Frame of a welding wire feeder, 450 a year. Rolls, levers, guides and wire post are live (70 V, 350 A); motor and foot are not. Spatter and dust.

Datum: mid-foot at the motor's face; x along the wire, y forward, z up.

- Motor: axis z 65.3, pilot 36, three M5 on radius 40, at 20, 90 and 160° below level.
- Wire: y 39, z 104. Guides of 14 mm enter both ends, at x ±88; an M5 set screw from the front holds the inlet's, at x -80. Wire post: one M4 from behind, x 0.
- Roll axles x ±28, z 86.3; lever pivots x ±11, z 139: M8 screws, 13 deep from y 17.
- Tension bolts swing on 5 mm pins at x ±76, z 121; lever rest pin z 151.
- Foot: M5 at x 0 and ±55, y 30.
- Current clamp: two M5 in the outlet end, y 8 and 25, z 77. Its cover: one M4 there, y 17, z 61.
- Front guard: y 55, two M4 at x ±80, z 49.

Each roll carries 306 N.

The body must carry axles and insulate. Phenolic laminate does both and mills cleanly. At 450 a year a block milled mainly from the front costs less than a mould.

The block is 176 mm long and 55 deep. A pocket 38 mm deep makes room for gears and rolls and leaves a back wall of 17 mm. The holes for the axles stop 3 mm short of the motor, and the post's screw is sunk, so its head stays 4 mm away. Each axle loads its insert with 306 N × 22 mm = 6.7 Nm; steel inserts spread that, as threads cut in laminate would wear.

The end walls are 16 mm thick, to hold the guides straight, and the foot is 14. The walls stop at z 126, so that the levers can swing out over them, and have slots for the tension bolts. Only the back rises higher, to carry the pivots and the rest pin.

CAD program (build123d, mm):

```python
"""Feeder body. The brief's datum, mid-foot at the motor's face, is at (-72, 2, 51) here; the axes point the same way."""

import math
from collections import namedtuple
from build123d import *

LEAD_IN = 0.5
PITCH = {3: 0.5, 4: 0.7, 5: 0.8, 6: 1, 8: 1.25, 10: 1.5, 12: 1.75, 16: 2}
CLEAR = {3: 3.4, 4: 4.5, 5: 5.5, 6: 6.6, 8: 9, 10: 11, 12: 14, 16: 18}
POINT, JIG_POINT = (math.tan(math.radians(90 - angle / 2)) / 2 for angle in (140, 118))  # length of a drill's point, in diameters
BED_Z, WIRE_Y, WIRE_Z = 51, 41, 155
FEED_X, FEED_HALF, FEED_Y0, FEED_Y1, FEED_Y2, FEED_WALL = -72, 88, 2, 19, 57, 16
ROLL_D = 36
ROLL_DX = 28
ROLL_DZ = 21
ROLL_Z = WIRE_Z + 0.3 - ROLL_D / 2
LEVER_DX = 11
LEVER_Z = 190
LEVER_T = 15.8
TENSION_DX = 76
TENSION_Z = 172
HERE = Pos(0, 0, 0)
X, Y, Z = Vector(1, 0, 0), Vector(0, 1, 0), Vector(0, 0, 1)
AXES = {"x": (Plane.YZ, X), "y": (Plane.XZ, Y), "z": (Plane.XY, Z)}
ADD = Mode.ADD
CUT = Mode.SUBTRACT


def spot(frame, *p):
    return (frame * Pos(Vector(*p))).position


def way(frame, v):
    return spot(frame, v) - frame.position


def polar(r, angle):
    return r * math.cos(math.radians(angle)), r * math.sin(math.radians(angle))


def facing(p, up, turn=0):
    """A frame at p whose z is up."""
    return Plane(Vector(p), x_dir=X if abs(up.X) < 1e-6 else Y, z_dir=up).location * Rot(0, 0, turn)


def rect(u0, u1, v0, v1, r=0):
    return [(u0, v0, r), (u1, v0, r), (u1, v1, r), (u0, v1, r)]


def outline(corners):
    """A sketch through corners (u, v) or (u, v, radius)."""
    points, turns, edges = [Vector(c[0], c[1]) for c in corners], [], []
    for k, (p, c) in enumerate(zip(points, corners)):
        if len(c) < 3 or not c[2]:
            turns.append((p, None, p))
            continue
        a, b = (points[k - 1] - p).normalized(), (points[(k + 1) % len(points)] - p).normalized()
        half = math.acos(a.dot(b)) / 2
        turns.append((p + a * (c[2] / math.tan(half)), p + (a + b).normalized() * (c[2] / math.sin(half) - c[2]), p + b * (c[2] / math.tan(half))))
    for (a, middle, b), (after, _, _) in zip(turns, turns[1:] + turns[:1]):
        if middle is not None:
            edges.append(Edge.make_three_point_arc(a, middle, b))
        if (after - b).length > 1e-6:
            edges.append(Edge.make_line(b, after))
    return Face(Wire(edges))


def sketch(axis, corners, level, at=HERE):
    """The outline square to an axis; its corners are (y, z), (x, z) or (x, y)."""
    plane, along = AXES[axis]
    return outline(corners).moved(at * Pos(along * level) * plane.location)


def prism(axis, corners, a, b, mode=ADD, at=HERE):
    extrude(sketch(axis, corners, a, at), b - a, dir=way(at, AXES[axis][1]), mode=mode)


Cut = namedtuple("Cut", "kind up at d depth core", defaults=(0,))


def machine(cuts):
    """Takes the faces, pockets, seats and holes off the piece that is being built."""
    for c in cuts:
        r, low = c.d / 2, -c.depth
        if c.kind in ("face", "pocket"):
            extrude(c.at, c.depth, dir=-c.up, mode=CUT)
            continue
        if c.kind == "tap":
            core, end = c.d - PITCH[c.d], low - 2 * PITCH[c.d]
            side = [(r, 0), (r, low), (core / 2, low), (core / 2, end), (0, end - POINT * core)]
        elif c.kind == "ream":
            side = [(r, 0), (r, low), (r - 0.03, low), (r - 0.03, low - 1), (0, low - 1 - POINT * (c.d - 0.2))]
        elif c.kind == "seat":
            side = [(r + LEAD_IN, 0), (r, -LEAD_IN), (r, low), (0, low)]
        elif c.kind == "sink":
            side = [(r + c.depth, 0), (r, low), (0, low)]
        elif c.kind == "spigot":
            side = [(r - LEAD_IN, 0), (c.core / 2, 0), (c.core / 2, low), (r, low), (r, -LEAD_IN)]
        else:
            side = [(r, 0), (r, low), (0, low - (c.core or POINT) * c.d * (c.kind == "hole"))]
        tool = Solid.revolve(sketch("y", side if c.kind == "spigot" else [(0, 0), *side], 0), 360, Axis.Z)
        add([tool.moved(facing(p, c.up)) for p in c.at], mode=CUT)


GUIDE_D = 14
STAND_SCREWS = [(FEED_X + x, 32) for x in (-55, 0, 55)]
FEED_MOTOR = facing((FEED_X, FEED_Y0, ROLL_Z - ROLL_DZ), Y)
FEED_MOTOR_SCREWS = [polar(40, a) for a in (20, 90, 160)]
FEED_TOP, WALL_TOP, LEVER_Y, REST_Z = 196, 177, FEED_Y1 + LEVER_T / 2, LEVER_Z + 12
FEED_SHAPE = [(FEED_X + x, z, r) for x, z, r in ((-FEED_HALF, BED_Z, 3), (FEED_HALF, BED_Z, 3), (FEED_HALF, FEED_TOP - 8, 3), (0, REST_Z + 9, 30), (-FEED_HALF, FEED_TOP - 8, 3))]
SIDES = (-1, 1)
BACK_T = FEED_Y1 - FEED_Y0
GUARD_SCREWS, POST_SCREW = [(FEED_X + s * (FEED_HALF - FEED_WALL / 2), 100) for s in SIDES], Vector(FEED_X, FEED_Y1 - 9, WIRE_Z)  # the post's screw is live; its head stays 4 short of the motor's face
INSERTS, INSERT_D = [Vector(FEED_X + s * dx, FEED_Y1, z) for dx, z in ((ROLL_DX, ROLL_Z), (LEVER_DX, LEVER_Z)) for s in SIDES], 12
HINGES, INLET_SCREW = [Vector(FEED_X + s * TENSION_DX, FEED_Y2, TENSION_Z) for s in SIDES], Vector(FEED_X - FEED_HALF + FEED_WALL / 2, FEED_Y2, WIRE_Z)
OUTLET_FACE = facing((FEED_X + FEED_HALF, WIRE_Y, WIRE_Z), X)
POWER_SCREWS = [(-31, -27), (-14, -27)]
COVER_SCREW = (-22, -43)
FEED_CUTS = [
    Cut("pocket", Y, sketch("y", rect(FEED_X - FEED_HALF + FEED_WALL, FEED_X + FEED_HALF - FEED_WALL, BED_Z + 14, FEED_TOP, 11), FEED_Y2), 0, FEED_Y2 - FEED_Y1),
    Cut("pocket", Y, sketch("y", rect(FEED_X - FEED_HALF - 12, FEED_X + FEED_HALF + 12, WALL_TOP, REST_Z + 12, 11), FEED_Y2), 0, FEED_Y2 - FEED_Y1),
    Cut("seat", -Y, [FEED_MOTOR.position], 36, BACK_T + 0.5), Cut("hole", -Y, [spot(FEED_MOTOR, *p, 0) for p in FEED_MOTOR_SCREWS], CLEAR[5], BACK_T + 1),
    Cut("recess", Y, INSERTS, INSERT_D - 1, 14), Cut("ream", Y, HINGES, 5, 42), Cut("ream", Y, [Vector(FEED_X, FEED_Y1, REST_Z)], 5, 14),
    Cut("recess", -Y, [Vector(FEED_X, FEED_Y0, WIRE_Z)], 8, POST_SCREW.Y - FEED_Y0), Cut("hole", -Y, [POST_SCREW], CLEAR[4], 10), Cut("tap", Y, [Vector(x, FEED_Y2, z) for x, z in GUARD_SCREWS], 4, 11),
    *[Cut("ream", X * s, [Vector(FEED_X + s * FEED_HALF, WIRE_Y, WIRE_Z)], GUIDE_D, FEED_WALL + 1) for s in SIDES], Cut("tap", Y, [INLET_SCREW], 5, 12),
    Cut("tap", X, [spot(OUTLET_FACE, *p) for p in POWER_SCREWS], 5, 13), Cut("tap", X, [spot(OUTLET_FACE, *COVER_SCREW)], 4, 11),
    *[Cut("pocket", Z, sketch("z", rect(TENSION_DX - 9, TENSION_DX + 9.5, -3.5, 3.5, 3.4), WALL_TOP, Pos(FEED_X, LEVER_Y) * Rot(0, 0, turn)), 0, 12) for turn in (0, 180)],  # slots for the tension bolts
    Cut("tap", -Z, [Vector(*p, BED_Z) for p in STAND_SCREWS], 5, 16)]

with BuildPart() as feeder:
    prism("y", FEED_SHAPE, FEED_Y0, FEED_Y2)
    machine(FEED_CUTS)

result = feeder.part
```
